- Guides four 1 mm cords past the folding joint in a robot's toe, and keeps them in place when they go slack.
- It sits between two cheeks whose inner faces are 9.4 mm apart, and moves with them.
- Datum: the joint's 3 mm pin, with x rearward and z up along the toe. A second pin, 2 mm thick, crosses at (−2, −9). Both are fixed in the cheeks. One of the side cords is tied to the second pin, 3.3 mm from the middle.
- The middle cord must bear on a radius of 2.5 mm about the joint, the cords about 3 mm to each side of it, one on one side and two on the other, on 5 mm. These levers set when the joint folds.
- The middle cord pulls up to 128 N.
- When the joint folds, slack cord must stay near it and be led rearward.
- May stand in water; four a year.

The cord levers are fixed, so the core is a row of cams on the joint pin: 2.5 mm radius in the middle and 5 mm at each side. Two flanges 1 mm thick and 6.8 mm in radius keep the cords in their lanes. The middle lane is 1.8 mm wide for a 1 mm cord. The side cams are 2.6 mm wide, enough for two cords side by side.

Under the middle cord only 0.95 mm of plastic is left over the bore. The steel pin backs it, so the cord presses it and doesn't bend it. A 0.4 mm filament nozzle can lay walls and flanges this fine, but the grooves would need support that is hard to clear out, so I choose sintered PA12, which needs none.

The second pin passes through an arm of the catch and stops it turning, with no extra fastener. Another arm carries a round guard, 3.2 mm thick, about 10 mm from the joint, behind and below it. It holds slack cord close and leads it rearward. Both pin holes are drilled after printing, at the cheeks' spacing. The catch is 9 mm wide and leaves 0.2 mm at each side.

The model, in FreeCAD:

```python
"""Cord catch. Cams for the cords at the folding joint (J3), and a guard behind them that leads slack cords back"""

import FreeCAD as App
import Part
from FreeCAD import Vector

R_J3_MAIN, R_J3_SIDE = 2.5, 5
PIN_RUN = 3.1
ANCHOR_RUN = 2.1
LEAD_IN = 0.3
CHANNEL = 4.7                   # half the distance between the cheeks
TOE_ANCHOR, GUARD, GUARD_D = (-2, -9), (8.7, -5), 3.2
CATCH_R, CATCH_HALF, CATCH_FLANGE = 6.8, CHANNEL - 0.2, (0.9, 1.9)
CATCH_BORES = [((0, 0), PIN_RUN, -CATCH_HALF, CATCH_HALF), (TOE_ANCHOR, ANCHOR_RUN, -CATCH_FLANGE[1], CATCH_FLANGE[1])]


def cross(spot, d, t0, t1):
    """A round post across a piece, from t0 to t1 to the left of the middle."""
    x, z = spot
    return Part.makeCylinder(d / 2, t1 - t0, Vector(x, -t0, z), Vector(0, -1, 0))


def arm(spot, r, t0, t1):
    """A round-ended arm from the axis to a spot."""
    a = Vector(0, -t0, 0)
    b = Vector(spot[0], -t0, spot[1])
    along = (b - a).normalize() * r
    over = Vector(-along.z, 0, along.x)
    edges = [
        Part.LineSegment(a + over, b + over).toShape(),
        Part.Arc(b + over, b + along, b - over).toShape(),
        Part.LineSegment(b - over, a - over).toShape(),
        Part.Arc(a - over, a - along, a + over).toShape(),
    ]
    return Part.Face(Part.Wire(edges)).extrude(Vector(0, t0 - t1, 0))


def seat(piece, mouth, way, d, depth):
    """A fitted hole with a lead-in at its mouth, and at its far end too."""
    piece = piece.cut(Part.makeCylinder(d / 2, depth, mouth, way))
    piece = piece.cut(Part.makeCone(d / 2 + LEAD_IN, d / 2, LEAD_IN, mouth, way))
    end = mouth + way * (depth - LEAD_IN)
    return piece.cut(Part.makeCone(d / 2, d / 2 + LEAD_IN, LEAD_IN, end, way))


def seats(piece, bores):
    for (x, z), d, t0, t1 in bores:
        piece = seat(piece, Vector(x, -t0, z), Vector(0, -1, 0), d, t1 - t0)
    return piece


half, (inner, outer) = CATCH_HALF, CATCH_FLANGE
flange = cross((0, 0), 2 * CATCH_R, inner, outer)
for spot, r in ((GUARD, GUARD_D / 2 + 0.3), (TOE_ANCHOR, 2.6)):
    flange = flange.fuse(arm(spot, r, inner, outer))
flange = flange.removeSplitter()
cheek = flange.fuse(cross((0, 0), 2 * R_J3_SIDE, outer, half)).removeSplitter()
catch = cheek.multiFuse([
    cheek.mirror(Vector(0, 0, 0), Vector(0, 1, 0)),
    cross((0, 0), 2 * R_J3_MAIN, -inner, inner),
    cross(TOE_ANCHOR, 4.6, -inner, inner),
    cross(GUARD, GUARD_D, -half, half),
]).removeSplitter()
catch = seats(catch, CATCH_BORES)

result = catch.removeSplitter()
Part.show(result)
```
